Inside the hollow arm of a haptic device, a tungsten cord brings torque to the elbow. This part takes it from the cord to the elbow's shaft.

- The shaft is 5.98 mm in diameter. Two bearings on it leave 10 mm between their faces; the part may touch only their inner rings, 8.2 mm across.
- Measured from the middle of that gap, the shaft has a flat, 5 mm long and 0.5 deep, centred at +1.5 mm. The cord runs at -2 mm.
- The cord is 0.8 mm thick. Its centre line must run at 7.4 mm radius, to match the driving pulley.
- A 2.4 mm ball is swaged on the cord. It must sit on the flat's side, to stay within the wrap over 105° of travel.
- The arm's channel is 19 mm high.
- Torque: 0.87 N m lasting, 1.6 peak, both ways, without slip or play.
- 20 a year.

At the peak the cord pulls with 1.6 / 0.0074 = 216 N. Half a turn of friction on so small a wheel can't be trusted with that, so the ball has to carry it. I drill a 2.5 mm pocket into the rim, 1.8 mm deep before the drill's point. The ball's middle then lies 1.1 mm under the rim, on the cord's own line, and the pocket's walls take the pull both ways. The pocket is 0.1 mm wider than the ball, so that the ball drops in. Left dry, the ball crosses that gap when a torque beyond the cord's friction reverses, and the elbow has 0.1 / 7.4 = 0.0135 rad, or 0.8°, of play where none is allowed. So I bed the ball in epoxy as it is laid in, which fills the 0.05 mm on each side; the cord beside it stays clean, and the arm takes no load until the epoxy has set. To change the cord, the pulley is taken out of the arm and heated until the epoxy softens. The driving pulley holds its own ball in the same size of pocket, so I ask its designer to bed that one too.

The body is turned from 6061-T6 in one chucking with its reamed 6 mm bore, so that the groove runs true. The groove is 1.1 mm wide with a 14 mm root, and the 17 mm rim leaves 1 mm to the channel. Hubs 8.2 mm across extend it to 10 mm, so only the inner rings are touched.

An M3 set screw bears on the shaft's flat. It lies beside the ball's pocket, 3.5 mm along the axis, so both fit in an 8 mm rim.

The part in OpenSCAD (millimetres):

```openscad
// Elbow pulley.

$fn = 96;
eps = 0.01;

ARM_ROOM = 5;
PULLEY_D = 14;
ELBOW_SHAFT_D = 6;
PULLEY_CORD = -2;  // cord and set screw lie side by side
PULLEY_SCREW = 1.5;
PULLEY_RIM = 17;
PULLEY_GROOVE = 1.1;
BALL_POCKET = [2.5, 1.8];  // 0.1 wider than the ball, which is bedded in epoxy to take up the play
BALL_ANGLE = 90;  // stays 30 degrees or more inside its wrap from stop to stop
CHAMFER = 0.3;

r = PULLEY_RIM / 2;
bore = ELBOW_SHAFT_D / 2;

// A blind hole along +z that ends in the drill's point.
module drilled(d, depth) {
    rotate_extrude()
        polygon([[0, -eps], [d / 2, -eps], [d / 2, depth], [0, depth + 0.3 * d]]);
}

// The corners of a pulley's rim from below, with the cord's groove at that height.
function pulley_rim(z) =
    let (root = PULLEY_D / 2, low = z - PULLEY_GROOVE / 2, high = z + PULLEY_GROOVE / 2)
    [
        [r - CHAMFER, -4], [r, -4 + CHAMFER],
        [r, low], [root, low], [root, high], [r, high],
        [r, 4 - CHAMFER], [r - CHAMFER, 4]
    ];

// The pocket in a pulley's rim, towards the axis. Its walls take the ball's pull both ways, and the wrap holds the ball down.
module ball_pocket(angle, z) {
    rotate([0, 0, angle])
        translate([r, 0, z])
            rotate([0, -90, 0])
                drilled(BALL_POCKET[0], BALL_POCKET[1]);
}

difference() {
    rotate_extrude()
        polygon(concat(
            [[bore, -ARM_ROOM], [4.1, -ARM_ROOM], [4.1, -4]],
            pulley_rim(PULLEY_CORD),
            [[4.1, 4], [4.1, ARM_ROOM], [bore + CHAMFER, ARM_ROOM], [bore, ARM_ROOM - CHAMFER]]
        ));

    // set screw
    translate([0, r + eps, PULLEY_SCREW])
        rotate([90, 0, 0])
            cylinder(d = 3, h = r + eps);

    ball_pocket(BALL_ANGLE, PULLEY_CORD);
}
```
